The end plates of our dolly are too weak between beam and castors. Design a welded-in stiffener for the inside of each flange.

The end plate is an inverted channel of 6 mm steel, 610 x 166 mm, with 6 mm inside bends. Measured from its middle, the flanges are 55 mm deep out to 30 mm, taper to 29 mm at 135 mm, and are 28 mm deep from 155 mm to the ends. Those depths include the 6 mm deck.

The beam loads the middle 125 mm. Each castor pushes up with 4.9 kN, at worst 300 mm from the middle. Castor plates start 195 mm from the middle, and their edges leave 9.5 mm to the flange's inner face. A 6 mm spacer lies between each castor plate and the deck, and its edges leave 13 mm. Nothing may hang below the flange, because a brake pedal swings there.

The welded frame is zinc plated, so no open laps. 4,000 a year.

At 135 mm from the middle the bare end plate has only 2.7 cm³ of section. It sees 4.9 kN x 165 mm, or about 300 MPa, which leaves too little for overload.

A strip of 8 mm S355 inside each flange raises the section to 5.7 cm³ and brings the stress to about 140 MPa. Eight millimetres also leaves 1.5 mm beside the castor plate, and 5 mm beside the spacer, where a 4 mm fillet weld fits above the plate. The strip is 440 mm long. Beyond its ends, at 220 mm, the plain channel is back to about 160 MPa, so more length would gain little.

Its lower edge follows the flange where that is shallow, and runs straight across the middle, where the strip is 34 mm high. It is laser cut, then bevelled 6 mm along the top outer edge to clear the bend. So it stands against both deck and flange, and can be welded all round before plating. Where its lower edge is flush with the flange's, the bead is ground flush too, so that nothing hangs in the pedal's way.

The model, in CadQuery:

```python
"""Flange doubler."""

import cadquery as cq

PLATE_T = 6
PLATE_R = 6
FLANGE_H = 28  # long enough to lie on the press brake's die
BELLY_H, BELLY_FLAT, BELLY_L, BELLY_R = 55, 100, 270, 120
DOUBLER_L, DOUBLER_H, DOUBLER_T = 440, 34, 8


def doubler_outline():
    """The end plate's flange from the side, deepest under the beam, cut off at the doubler's height."""
    bottom = PLATE_T + DOUBLER_H
    slope = (BELLY_L - BELLY_FLAT) / 2 / (BELLY_H - FLANGE_H)
    half = [
        (BELLY_FLAT / 2 + (BELLY_H - bottom) * slope, -bottom),
        (BELLY_L / 2, -FLANGE_H),
        (DOUBLER_L / 2, -FLANGE_H),
        (DOUBLER_L / 2, -PLATE_T),
    ]
    return half + [(-y, z) for y, z in reversed(half)]


doubler = (
    cq.Workplane("XY")
    .polyline(doubler_outline())
    .close()
    .extrude(DOUBLER_T)
    .edges("|Z")
    .filter(lambda e: abs(abs(e.Center().x) - BELLY_L / 2) < 0.01)
    .fillet(BELLY_R)
    .faces(">Y")
    .edges(">Z")
    .chamfer(PLATE_R)
)

result = doubler
```
